Two coils of a dry-type transformer lie one above the other with their axes horizontal. A divider is needed in the gap between them.

Datum: the middle of the gap; x along the coils, y across.
- The windings run from x -280 to 292. Their rims are 17 above and below the datum over y -108 to 108, then curve away at a radius of 197.
- Windings that face each other across the gap are up to 636 V apart, in blown air that carries dust.
- Blocks at least 216 wide, centred on y 0, bear on both faces near the ends, out to x 323 each way. Those at the far end start at x 292. They pass the weight of up to two coils, 3 kN.
- Upright sheets at x -295 to -289 leave an opening 430 wide.
- End clamps start at x -323 and 323.
- Make 300 a year.

The divider has to insulate, resist tracking in dust and take a light squeeze. GPO-3 sheet does this, and at 2 mm it leaves 16 mm of air to each rim. It is routed flat, with no bends or joints.

The main part is 500 wide. At y 250 each rim has curved away to 77 mm from the datum, so the two coils are about 154 mm apart where the sheet ends. It runs from x -280, the first winding's face, to 302, which is 10 past the last.

Toward the near end it narrows to 426, to pass the 430 opening with 2 mm a side, and goes on to -320. At the far end a tongue 216 wide reaches 320 between the blocks. There the pressure is 3,000 / (28 × 216) = 0.50 MPa. All corners are rounded to R4.

The sheet is 640 long and stops 3 mm short of the end clamps at each end. The clamps are driven inward to press the windings. A sheet of the full 646 would have no play, so they could catch its ends and bow it toward a rim.

The model, in CadQuery:

```python
"""Phase sheet."""

import cadquery as cq

COIL_X = 323
FIRST_DISC_X = -280
PHASE_T, PHASE_Y, PHASE_END, PHASE_R = 2, 250, 302, 4
BLOCK_Y = 108
PANEL_IN = 215
COIL_PLAY = 2  # on each side, in the opening between the upright sheets
BAFFLE_Y = PANEL_IN - COIL_PLAY
END_PLAY = 3  # at each end, as the end clamps are driven inward
END_X = COIL_X - END_PLAY

result = (
    cq.Workplane("XY")
    .polyline(
        [
            (FIRST_DISC_X, -PHASE_Y),
            (PHASE_END, -PHASE_Y),
            (PHASE_END, -BLOCK_Y),
            (END_X, -BLOCK_Y),
            (END_X, BLOCK_Y),
            (PHASE_END, BLOCK_Y),
            (PHASE_END, PHASE_Y),
            (FIRST_DISC_X, PHASE_Y),
            (FIRST_DISC_X, BAFFLE_Y),
            (-END_X, BAFFLE_Y),
            (-END_X, -BAFFLE_Y),
            (FIRST_DISC_X, -BAFFLE_Y),
        ]
    )
    .close()
    .extrude(PHASE_T / 2, both=True)
    .edges("|Z")
    .fillet(PHASE_R)
)
```
